- Outer part of a quick bolt that clamps two 25 mm stops to a 25 mm table plate from above.
- Datum: the face that presses on the upper stop; distances run downward.
- Bores: 28.02 to 28.08 mm. The plate lies from 50 to 75 mm, with a 45° seat 3 mm deep at its lower mouth. There is 30 mm of room below.
- Inside runs a spindle with an M20 x 1.5 thread 18 mm long, then a 17.8 mm nose and a cone at 35° to the axis. The cone pushes 10 mm steel balls outward at 76.35 mm, and its tip reaches 79.5 mm.
- A 4 mm screw dog must reach the spindle's 14 mm neck 7 mm above the datum.
- The balls must sink flush and never fall out; the body mustn't spin while the spindle turns.
- Clamp force up to 14 kN; spatter and dust.
- 600 a year.

A 40 mm collar presses on the stop, and a 27.96 mm shank fills the bores. The tip runs 16 mm past the plate, with a 10 mm radius to find the hole.

The spindle's nose needs a core of 18.5 mm. Five ball holes of 10.1 mm leave about 1 mm between them at the core; six would break into each other. Each hole narrows to 9.5 mm at the outside, so its ball enters from within and stays in.

Two grooves, 54 and 60 mm down, hold O-rings that grip the plate's bore and stop the body spinning. An M6 hole through one side of the collar takes the dog screw.

The thread starts behind a 21 mm mouth, which lets the backed-out spindle rise freely.

I turn it from 16MnCr5. Shank and ball holes are case-hardened against wear, while the threads stay soft and tough. The shank is ground last, and a relief under the collar gives the wheel its run-out.

CAD program (OpenSCAD, mm):

```openscad
// Long bolt body, drawn tip up: z = 0 is the face that presses on the stop, and z grows toward the tip.

$fn = 96;

PLATE = 25;
STOP_T = 25;
LONG_GRIP = PLATE + 2 * STOP_T;
SHANK_D = 27.96;
TIP_L = 16;
TIP_R = 10;
COLLAR_D = 40;
COLLAR_H = 14;
BOLT_EDGE = 1;
RELIEF_D = 26.8;
RELIEF_W = 2;  // run-out for the grinding wheel
ORING_ROOT = 24.5;  // for a 24 x 2 mm O-ring: 2% stretch, and 10% squeeze in a bore
ORING_GROOVE = 2.65;
GROOVE_R = 0.5;
ORINGS = [21, 15];  // short of the grip's end, so both lie in the table's bore
BOLT_THREAD = 20;
BOLT_CORE = 18.5;
BOLT_MOUTH = 21;
BOLT_TAPPED = [-2.5, 21];
BORE_OVER = 7.5;  // the core hole ends past the grip
DRILL_POINT = 140;
BALLS = 5;
BALL_D = 10;
BALL_HOLE = 10.1;
BALL_OVER = 1.35;
LIP_D = 9.5;  // a ball hole narrows at its mouth, so its ball goes in from the core
LIP_ANGLE = 76;
LIP_H = (BALL_HOLE - LIP_D) / 2 * tan(LIP_ANGLE);
KEEPER_D = 6;
KEEPER_Z = -COLLAR_H / 2;
eps = 0.01;

// Of a drill's point.
function point_height(d) = d / 2 / tan(DRILL_POINT / 2);

grip = LONG_GRIP;

shank = SHANK_D / 2;
core = BOLT_CORE / 2;
floor_z = grip + BORE_OVER;

module collar_section() {
    r = COLLAR_D / 2;
    polygon([
        [0, -COLLAR_H],
        [r - BOLT_EDGE, -COLLAR_H],
        [r, -COLLAR_H + BOLT_EDGE],
        [r, -BOLT_EDGE],
        [r - BOLT_EDGE, 0],
        [0, 0]
    ]);
}

module shank_section() {
    top = grip + TIP_L;
    polygon([
        [0, 0],
        [shank, 0],
        for (a = [0 : 360 / $fn : 90])
            [shank - TIP_R + TIP_R * cos(a), top - TIP_R + TIP_R * sin(a)],
        [0, top]
    ]);
}

// A groove around the shank, centred on z.
module groove_section(root_d, width, z) {
    translate([shank, z])
        offset(r = GROOVE_R)
            square([SHANK_D - root_d - 2 * GROOVE_R, width - 2 * GROOVE_R], center = true);
}

module bore_section() {
    polygon([[0, 0], [core, 0], [core, floor_z], [0, floor_z + point_height(BOLT_CORE)]]);
    for (bore = [[BOLT_MOUTH, BOLT_TAPPED[0]], [BOLT_THREAD, BOLT_TAPPED[1]]])
        translate([0, -COLLAR_H - eps])
            square([bore[0] / 2, COLLAR_H + bore[1] + eps]);
}

module section() {
    difference() {
        union() {
            collar_section();
            shank_section();
        }
        groove_section(RELIEF_D, RELIEF_W, RELIEF_W / 2);
        for (back = ORINGS)
            groove_section(ORING_ROOT, ORING_GROOVE, grip - back);
        bore_section();
    }
}

// Along +x, with the lip's start at the origin.
module ball_hole() {
    r = BALL_HOLE / 2;
    rotate([0, 90, 0])
        rotate_extrude()
            polygon([
                [0, -BALL_D],
                [r, -BALL_D],
                [r, 0],
                [LIP_D - r, 2 * LIP_H],
                [0, 2 * LIP_H]
            ]);
}

difference() {
    rotate_extrude() section();

    translate([0, 0, KEEPER_Z])
        rotate([0, 90, 0])
            cylinder(d = KEEPER_D, h = COLLAR_D);

    for (i = [0 : BALLS - 1])
        rotate([0, 0, i * 360 / BALLS])
            translate([shank - LIP_H, 0, grip + BALL_OVER])
                ball_hole();
}
```
